In a rotary water valve, this part seals between a fixed inlet pocket and a flat plastic face that turns above it. Heights are from the pocket's floor.

- Pocket: 9.5 mm bore, mouth at 9, with a lead-in 0.8 mm deep.
- Spring on the floor: 7 mm outside, top at 8, pushing up with 5.8 N.
- Turning face at 10. Its port has a round end of 2.75 mm radius. Open, that end is concentric with the pocket; shut, its centre is 7.07 mm from the pocket's axis.
- Supply of 1.4 to 8.6 bar from below; water at 5 to 71 °C, silicone grease.
- It must follow the face as it wears, and not leak round its outside.
- 100,000 a year.

Supply pressure can do most of the sealing if the seat is free to slide, so I make it a small hollow piston in EPDM, which suits hot water and silicone grease. It is compression moulded, parted at the skirt, so no flash reaches the sealing face.

It is 9.8 mm across in the 9.5 mm pocket, and 6 mm high. The spring enters a 7.5 mm bore and pushes under a 2 mm lip. Pressure spreads the skirt against the pocket.

The hole is 5.5 mm, the same as the port. The face is 8 mm across, so when shut it stays 7.07 - 2.75 - 4 = 0.3 mm clear of the port.

At 8.6 bar, pressure on the 47 mm² round the hole gives 40 N, and the spring 6 N. Spread over the 26.5 mm² face, that is 1.7 MPa, twice the supply pressure.

The model, in CadQuery:

```python
"""Valve seat. Its sealing face lies at z = 0, which is 10 mm above the pocket's floor."""

import cadquery as cq

GAP = 0.5
PORT_D = 5.5
SEAT_D, SEAT_H, SEAT_LIP, SEAT_FACE_D, SEAT_LEAD = 9.8, 6, 2, 8, 0.4
SPRING_D = 7

seat = (
    cq.Workplane("XY")
    .circle(SEAT_D / 2)
    .extrude(-SEAT_H)
    .edges(">Z")
    .chamfer((SEAT_D - SEAT_FACE_D) / 2)
    .edges("<Z")
    .chamfer(SEAT_LEAD)
    .faces("<Z")
    .workplane(origin=(0, 0, 0))
    .hole(SPRING_D + GAP, SEAT_H - SEAT_LIP)  # supply pressure spreads its skirt in the pocket
    .faces(">Z")
    .workplane(origin=(0, 0, 0))
    .hole(PORT_D)
)

result = seat
```
